The front caster of a robot vacuum cleaner rolls on a small roller made of two equal pieces that meet at its middle plane; this is one of them, 200,000 a year. From the middle plane and the axle's centre, the fork's side walls stand 9.4 mm away, its front and rear walls 13.3 mm and its roof 13.5 mm, and the 3 mm steel axle lies 12.5 mm above the floor. The roller turns loose on the axle, carries about 6 N on hard floors, and swings about an upright axis only 5.5 mm from its own whenever the robot turns, which must not scrub or mark the floor.

Such tight turns call for a narrow contact, so the outside is part of a sphere of 12.5 mm radius: it touches at the crown and falls away to 9.3 mm at the ends. A solid ball of that size would sink and cool slowly in the mould. Split at the middle, each half becomes an open shell of 1.8 mm wall that comes straight off its core.

ABS is hard enough for 6 N, and two halves can be joined with solvent cement. The seam runs on the crown, so both must come out with the same diameter; one mould makes them all.

A hub 6.2 mm across carries the 3.2 mm bore, with a chamfer to lead the axle in. Its end stands 0.6 mm proud as a small thrust face at 9 mm, which leaves 0.4 mm to the fork and keeps the rim from rubbing.

CAD program (CadQuery, mm):

```python
"""Caster roller half. Two are cemented together, and run loose on the axle."""

import math
import cadquery as cq

ROLLER_D = 25
ROLLER_W = 18
ROLLER_PIN = 3


def toward(start, length, angle):
    return start[0] + length * math.cos(math.radians(angle)), start[1] + length * math.sin(math.radians(angle))


r, w = ROLLER_D / 2, ROLLER_W / 2
end = math.sqrt(r * r - (w - 0.6) ** 2)
bore = ROLLER_PIN + 0.2

result = (
    cq.Workplane("XZ")
    .moveTo(r, 0)
    .threePointArc(toward((0, 0), r, 20), (end, w - 0.6))
    .lineTo(3.4, w - 0.6)
    .lineTo(3.2, w)
    .lineTo(0, w)
    .lineTo(0, 0)
    .lineTo(3.1, 0)
    .lineTo(3.3, w - 2.4)
    .lineTo(end - 0.9, w - 2.4)
    .threePointArc(toward((0, 0), r - 1.8, 20), (r - 1.8, 0))
    .close()
    .revolve(360, (0, 0, 0), (0, 1, 0))
    .faces(">Z")
    .workplane(origin=(0, 0, w))
    .cskHole(bore, bore + 2 * 0.3, 90)
)
```
